Where a robot's hip shell ends above its skirt, a coloured trim must hide the shell's cut edge, close the step and seat a range sensor. One goes in front and one behind, 100 a year, indoors. From the body's axis and the floor: the hip surface lies about 106 mm out at 547 high and 101 at 597. The shell's edge is level at 561 for 20 mm to each side of the middle, then climbs to 597 at 66 mm out. The skirt's face lies 3.2 mm under the hip surface and has a 28 mm hole at 547 high. Behind that hole stands a 3 mm metal leg, its outer face 87 mm out, into which the sensor screws. The sensor has an M16 barrel 28 mm long and a 23 mm flange. Leg and shells may be 1.5 mm out of line.

This piece has a curved band, a step on its inside and a deep tube, which formed sheet cannot give, and 100 a year hardly pay for a mould. Sintered PA12 makes it without tooling, and it is filled and painted afterwards.

The band stands 1.8 mm proud of the hip surface. It laps 6 mm over the shell, with 0.25 mm left for glue, and fills the step down to 0.4 mm from the skirt. It is broad in the middle, round the sensor, and narrows to 11 mm at the sides.

A 24 mm spigot runs back through the skirt's hole to the metal leg, so the sensor clamps it there. Its flat front lies 110 mm out: the 28 mm barrel then comes 2 mm through the leg. The bore is 19 mm, 1.5 all round the barrel, which takes up the misalignment. Even fully off centre, the 23 mm flange still covers it.

The model, in CadQuery:

```python
"""Knee trim."""

import math
import cadquery as cq


def oval(front, back):
    """Half a section, from the middle of the front to the middle of the back: 2 is an ellipse, 4 nearly square."""
    turns = [(math.sin(k * math.pi / 12), -math.cos(k * math.pi / 12), front if k < 6 else back) for k in range(13)]
    return tuple((u / (r := (abs(u) ** n + abs(v) ** n) ** (1 / n)), v / r) for u, v, n in turns)


def blend(a, b, share):
    return tuple((u + (p - u) * share, v + (q - v) * share) for (u, v), (p, q) in zip(a, b))


ROUND = oval(2, 2)
SQUARE = oval(4, 2.6)
FACET = ((0, -1), (0.19, -1), (0.38, -0.965), (0.57, -0.81), (0.76, -0.6), (0.93, -0.33), (1, 0))
FACET += tuple((u, -v) for u, v in FACET[-2::-1])  # a flat front between two slanted cheeks
LOBED = ((0, -0.945), (0.17, -0.97), (0.36, -1), (0.59, -0.9), (0.8, -0.71), (0.955, -0.39), (1, 0),
         (0.96, 0.27), (0.86, 0.51), (0.7, 0.72), (0.5, 0.88), (0.26, 0.97), (0, 1))  # two toes
HEM_Z = 235
BODY = ((215, 260, -231, -65, 240, LOBED), (HEM_Z, 257, -228, -65, 237, LOBED), (262, 249, -221, -62, 231, LOBED), (300, 229, -205, -54, 212, blend(LOBED, ROUND, 0.2)),
        (360, 190, -175, -36, 178, blend(LOBED, ROUND, 0.55)), (420, 154, -146, -14, 146, blend(LOBED, ROUND, 0.9)), (476, 127, -123, 0, 123, ROUND),
        (531, 110, -108, 0, 108, ROUND), (590, 102, -101, 0, 101, blend(ROUND, FACET, 0.2)), (615, 101, -100, 0, 100, blend(ROUND, FACET, 0.2)),
        (670, 109, -103, 0, 103, blend(ROUND, FACET, 0.5)), (750, 123, -109, 0, 109, blend(ROUND, FACET, 0.8)), (833, 139, -116, 0, 116, FACET),
        (895, 147, -119, 0, 119, FACET), (935, 139, -115, 0, 115, FACET), (972, 126, -108, 0, 108, FACET), (1005, 119, -106, 0, 99, FACET),
        (1045, 131, -120, 0, 94, blend(FACET, SQUARE, 0.3)), (1090, 157, -154, 0, 96, blend(FACET, SQUARE, 0.6)), (1130, 173, -178, 0, 100, blend(FACET, SQUARE, 0.85)),
        (1190, 187, -170, 0, 102, SQUARE), (1240, 193, -156, 0, 93, SQUARE), (1266, 184, -148, 0, 79, SQUARE), (1281, 152, -140, 0, 63, SQUARE),
        (1288, 112, -132, 0, 51, SQUARE), (1291, 66, -122, 0, 39, SQUARE))


def knots(rows):
    """Each row as a ring of 24 points, with its distance along the skin and its slopes, which never overshoot."""
    rings = []
    for z, half, front, mid, back, shape in rows:
        side = [(half * u, mid + v * (back - mid if v > 0 else mid - front)) for u, v in shape]
        rings.append([c for x, y in [(-x, y) for x, y in side[:0:-1]] + side[:-1] for c in (x, y, z)])
    steps = [math.hypot(b[0] - a[0], max(abs(b[1] - a[1]), abs(b[2] - a[2]))) for a, b in zip(rows, rows[1:])]
    rates = [[(v - u) / h for u, v in zip(a, b)] for a, b, h in zip(rings, rings[1:], steps)]
    slopes = [rates[0], *([2 * p * q / (p + q) if p * q > 0 else 0 for p, q in zip(a, b)] for a, b in zip(rates, rates[1:])), rates[-1]]
    return rings, steps, slopes


RINGS, STEPS, SLOPES = knots(BODY)


def ring_at(s):
    k = 0
    while k < len(STEPS) - 1 and s > STEPS[k]:
        s, k = s - STEPS[k], k + 1
    t, h = s / STEPS[k], STEPS[k]
    flat = [(1 + 2 * t) * (1 - t) ** 2 * a + t * (1 - t) ** 2 * h * p + t * t * (3 - 2 * t) * b + t * t * (t - 1) * h * q
            for a, b, p, q in zip(RINGS[k], RINGS[k + 1], SLOPES[k], SLOPES[k + 1])]
    return [flat[i:i + 3] for i in range(0, len(flat), 3)]


def run_to(z):
    """How far along the skin the height z lies."""
    low, high = 0, sum(STEPS)
    for _ in range(30):
        middle = (low + high) / 2
        low, high = (middle, high) if ring_at(middle)[0][2] < z else (low, middle)
    return low


def section(s, proud):
    """The flat ring at s on a skin that stands proud of the rows (or inside them, if negative)."""
    here, below, above = ([cq.Vector(*p) for p in ring_at(s + d)] for d in (0, -0.5, 0.5))
    normals = [(here[(i + 1) % 24] - here[i - 1]).cross(above[i] - below[i]).normalized() for i in range(24)]
    rise = sum(n.z for n in normals) / 24
    return [p + cq.Vector(n.x, n.y, 0) * (proud * (1 - rise * n.z) / (1 - n.z ** 2)) + cq.Vector(0, 0, proud * rise)
            for p, n in zip(here, normals)]


def loop(points):
    edge = cq.Edge.makeSpline(points, periodic=True, parameters=list(range(len(points) + 1)))
    return cq.Wire.assembleEdges([edge])


def skin(proud, low, high, step=14):
    """A smooth solid through the rows between two heights."""
    start, end = run_to(low), run_to(high)
    count = max(round((end - start) / step), 5)
    rings = [loop(section(start + (end - start) * k / count, proud)) for k in range(count + 1)]
    return cq.Workplane(obj=cq.Solid.makeLoft(rings))


SEAM = 0.2
SKIRT_IN = 3.2
KNEE_TAB_Y = 87
KNEE_SENSOR_Z = 547
KNEE_SENSOR_D = 16
KNEE_PAD_Y = 110
KNEE_FLOAT = 1.5
KNEE_SPIGOT = 24
HIP_EDGE = ((20, 561), (66, 597), (170, 597))
TRIM_EDGE = ((19, 530), (70, 592), (170, 592))
TRIM_LAP = 6
TRIM_PROUD = 1.8
GLUE = 0.25


def outline_above(edge, lift=0, radius=25):
    half = [(x, z + lift) for x, z in edge] + [(edge[-1][0], 1100)]
    points = half + [(-x, z) for x, z in half[::-1]]
    return (
        cq.Sketch()
        .polygon([*points, points[0]])
        .vertices(cq.selectors.BoxSelector((-100, 0, -1), (100, 1000, 1)))
        .fillet(radius)
    )


def above(edge, lift=0, radius=25):
    """All that lies above an edge, right through from front to back."""
    return cq.Workplane("XZ").placeSketch(outline_above(edge, lift, radius)).extrude(200, both=True)


def make_knee_trim():
    """Covers the hip shell's cut edge, closes the step down to the skirt and seats the range sensor."""
    seat = cq.Workplane("XZ", origin=(0, -KNEE_PAD_Y, KNEE_SENSOR_Z))
    front = cq.Workplane("XZ").workplane(offset=SEAM).rect(3000, 3000).extrude(600)
    return (
        skin(TRIM_PROUD, 512, 612)
        .intersect(front)
        .intersect(above(TRIM_EDGE, radius=18))
        .cut(above(HIP_EDGE, TRIM_LAP))
        .cut(skin(0.4 - SKIRT_IN, 505, 620))
        .cut(skin(GLUE, 540, 625).intersect(above(HIP_EDGE, -GLUE)))
        .union(seat.circle(KNEE_SPIGOT / 2).extrude(KNEE_TAB_Y - KNEE_PAD_Y))
        .cut(seat.circle(27 / 2).extrude(10))
        .cut(seat.circle(KNEE_SENSOR_D / 2 + KNEE_FLOAT).extrude(30, both=True))
    )


result = make_knee_trim()
```
